Please design the angle that ties a training robot's cabinet to the floor, one on each side, so 160 a year.

Take the floor and the cabinet's mounting pad as datums. The pad has two M8 threads, 68 mm apart and 88 mm above the floor. Levelling can raise them to 102 mm after the angle has been anchored. The angle passes through a panel notch 103 mm wide, whose top is 119 mm above the floor at its lowest. Two M10 floor anchors hold the foot and must be reachable from above.

An 8 mm rib will be welded into the middle of the inner corner, 78 mm along the foot and 92 mm up. When the arm runs at full speed, one angle may have to hold 1.1 kN upward and 1.1 kN sideways, away from the cabinet. The floor gets mopped.

The angle has to hold the cabinet at any height from 88 to 102 mm, so the upright has two vertical slots, 25 × 9 mm. An M8 screw can sit in them from 86 to 103 mm above the floor. Upward load is held by friction, about 550 N a screw, so the screws must be tightened properly.

Sideways, 1,100 N acts up to 94 mm above the foot: 103 N m, or 97 N/mm² in a bare section of 100 × 8 mm. S235 takes that, and the rib stiffens the corner for both loads together. Both loads also prise the foot up about its outer edge, 20 mm beyond the anchors: 1,100 N × (98 + 102) mm = 220 N m, or up to 5.5 kN of pull on each anchor. Choose M10 anchors that hold this in the floor at hand, 68 mm apart.

The width of 100 mm leaves 1.5 mm each side in the notch, and the 114 mm upright stays 5 mm under its top. The foot runs out 98 mm, with 12 mm holes 78 mm from the pad, clear of the rib on both sides. Laser cutting and one bend of 8 mm inside radius need no tooling. Powder coating after welding keeps mop water off.

The part in FreeCAD (millimetres):

```python
"""Bracket angle: y is up from the floor, z is out from the mounting pad."""

import math

import FreeCAD as App
import Part
from FreeCAD import Vector

CLEARANCE = {3: 3.4, 4: 4.5, 5: 5.5, 6: 6.6, 8: 9}
BRACKET_W, BRACKET_H, BRACKET_OUT, BRACKET_T, BRACKET_BOLTS = 100, 114, 98, 8, 68
BRACKET_BEND, BRACKET_BOLT_Z, LEVELLING = 8, 88, 14  # the slots let the casters raise the cabinet so far
BRACKET_HOLES = [(12, Vector(way * BRACKET_BOLTS / 2, 0, BRACKET_OUT - 20), Vector(0, 1, 0), BRACKET_T) for way in (-1, 1)]  # for M10 floor anchors


def slots(length, width, z0, z1, at):
    r, reach = width / 2, (length - width) / 2
    solids = []
    for x, y in at:
        low, high = y - reach, y + reach
        a, b = Vector(x + r, low, z0), Vector(x + r, high, z0)
        c, d = Vector(x - r, high, z0), Vector(x - r, low, z0)
        wire = Part.Wire([
            Part.LineSegment(a, b).toShape(),
            Part.Arc(b, Vector(x, high + r, z0), c).toShape(),
            Part.LineSegment(c, d).toShape(),
            Part.Arc(d, Vector(x, low - r, z0), a).toShape(),
        ])
        solids.append(Part.Face(wire).extrude(Vector(0, 0, z1 - z0)))
    return solids


def outline(points, x):
    """A polygon; a third number rounds that corner."""
    corners = [Vector(x, p[0], p[1]) for p in points]
    bends = []
    for i, corner in enumerate(corners):
        r = points[i][2] if len(points[i]) > 2 else 0
        if not r:
            bends.append((corner, corner, corner))
            continue
        back = (corners[i - 1] - corner).normalize()
        ahead = (corners[(i + 1) % len(corners)] - corner).normalize()
        inward = (back + ahead).normalize()
        angle = back.getAngle(ahead) / 2
        run = r / math.tan(angle)
        middle = corner + inward * (r / math.sin(angle) - r)
        bends.append((corner + back * run, middle, corner + ahead * run))
    edges = []
    for i, (start, middle, end) in enumerate(bends):
        if len(points[i]) > 2 and points[i][2]:
            edges.append(Part.Arc(start, middle, end).toShape())
        edges.append(Part.LineSegment(end, bends[(i + 1) % len(bends)][0]).toShape())
    return Part.Face(Part.Wire(edges))


def drill(table):
    return [Part.makeCylinder(d / 2, depth, at, way) for d, at, way, depth in table]


half, heel = BRACKET_W / 2, BRACKET_T + BRACKET_BEND
side = [(0, 0, heel), (0, BRACKET_OUT), (BRACKET_T, BRACKET_OUT), (BRACKET_T, BRACKET_T, BRACKET_BEND), (BRACKET_H, BRACKET_T), (BRACKET_H, 0)]
angle = outline(side, -half).extrude(Vector(BRACKET_W, 0, 0))
angle = angle.cut(slots(LEVELLING + 11, CLEARANCE[8], 0, BRACKET_T, [(way * BRACKET_BOLTS / 2, BRACKET_BOLT_Z + LEVELLING / 2 - 0.5) for way in (-1, 1)]))
angle = angle.cut(drill(BRACKET_HOLES))

result = angle
Part.show(result)
```
